- Base for a swinging roller frame on a vehicle's 3 mm steel deck; 40 a year.
- Datum: the swing axis seen from above; x to the rear, y across.
- Two bearing blocks stand on pads of 170 × 50 mm at y ±335. Their M12 bolts, at x ±60.5, may come through the pads.
- The cylinder that lifts the frame has its foot at x −440: two 8 mm lugs within y ±19. It pushes with 1 kN.
- Each block takes up to 1.6 kN, down and to the rear.
- Two ribs, 160 long and 8 thick, stand across it at x −203, y ±265.
- Keep free: cable glands 28 mm across at x −55, y −105 and −65, and at x −75, y 385; hose elbows 22 mm across at x −275 and −239, y −150; a removable deck cover ahead of x −476; the arm bases beyond y ±423.
- Under the deck, hull sides stand at y ±210.

The cylinder pushes against the same frame that the blocks hold. I put both on one plate, so the force closes inside it and the distance between foot and axis is settled before anything reaches the thin deck.

That makes a T: 305 × 730 mm under the blocks, and a tongue 90 mm wide that runs forward to x −470, 6 mm short of the removable cover. The tongue passes beside the hose elbows.

Loads are small, so 6 mm of S235 will do, laser cut. A window of 200 × 570 mm leaves the pair of cable glands free and saves 5.4 kg; the third gland stands 6 mm outside the plate's edge. The bands round it are 52.5 mm wide front and rear and 80 mm at the sides, under the pads.

Six M10 bolts hold the plate: four in the wide part and two along the tongue. All stay clear of the hull sides, so there is room for nuts under the deck. Four 13.5 mm holes take the tips of the block bolts.

The model, in CadQuery:

```python
"""Drive base. x counts from the vehicle's front, so the swing axis is at x = 1675; z = 0 is the plate's underside."""

import cadquery as cq

CLEAR = {3: 3.2, 4: 4.5, 5: 5.5, 6: 6.6, 8: 9, 10: 11, 12: 13.5, 16: 17.5, 20: 21}  # clearance holes
RAIL_TOP, DECK_T = 600, 3
DECK_TOP = RAIL_TOP + DECK_T
DRIVE_BASE_X, DRIVE_BASE_HALF, DRIVE_BASE_T, TONGUE = (1460, 1765), 365, 6, (1205, 45)
DRIVE_BASE_TOP = DECK_TOP + DRIVE_BASE_T
DRIVE_BASE_BOLTS = [(1500, -335), (1500, 335), (1740, -260), (1740, 260), (1285, 0), (1420, 0)]
PAD, BLOCK_Y, BLOCK_H, BLOCK_BOLTS = (170, 50, 15), 335, 42.9, 121  # UCP206
SWING = (1675, DRIVE_BASE_TOP + PAD[2] + BLOCK_H)
SWING_IN = 295
BLOCK_FEET = [(SWING[0] + e * BLOCK_BOLTS / 2, s * BLOCK_Y) for e in (-1, 1) for s in (-1, 1)]


def make_drive_base():
    tongue = (
        cq.Workplane("XY")
        .center((TONGUE[0] + DRIVE_BASE_X[0]) / 2, 0)
        .rect(DRIVE_BASE_X[0] - TONGUE[0], 2 * TONGUE[1])
        .extrude(DRIVE_BASE_T)
    )
    window = (
        cq.Workplane("XY")
        .center(sum(DRIVE_BASE_X) / 2, 0)
        .rect(200, 2 * SWING_IN - 20)
        .extrude(DRIVE_BASE_T)
        .edges("|Z")
        .fillet(20)
    )
    return (
        cq.Workplane("XY")
        .center(sum(DRIVE_BASE_X) / 2, 0)
        .rect(DRIVE_BASE_X[1] - DRIVE_BASE_X[0], 2 * DRIVE_BASE_HALF)
        .extrude(DRIVE_BASE_T)
        .union(tongue)
        .edges("|Z")
        .fillet(6)
        .cut(window)
        .faces(">Z")
        .workplane(origin=(0, 0, 0))
        .pushPoints(DRIVE_BASE_BOLTS)
        .hole(CLEAR[10])
        .pushPoints(BLOCK_FEET)  # room for the bolts' tips
        .hole(CLEAR[12])
    )


result = make_drive_base()
```
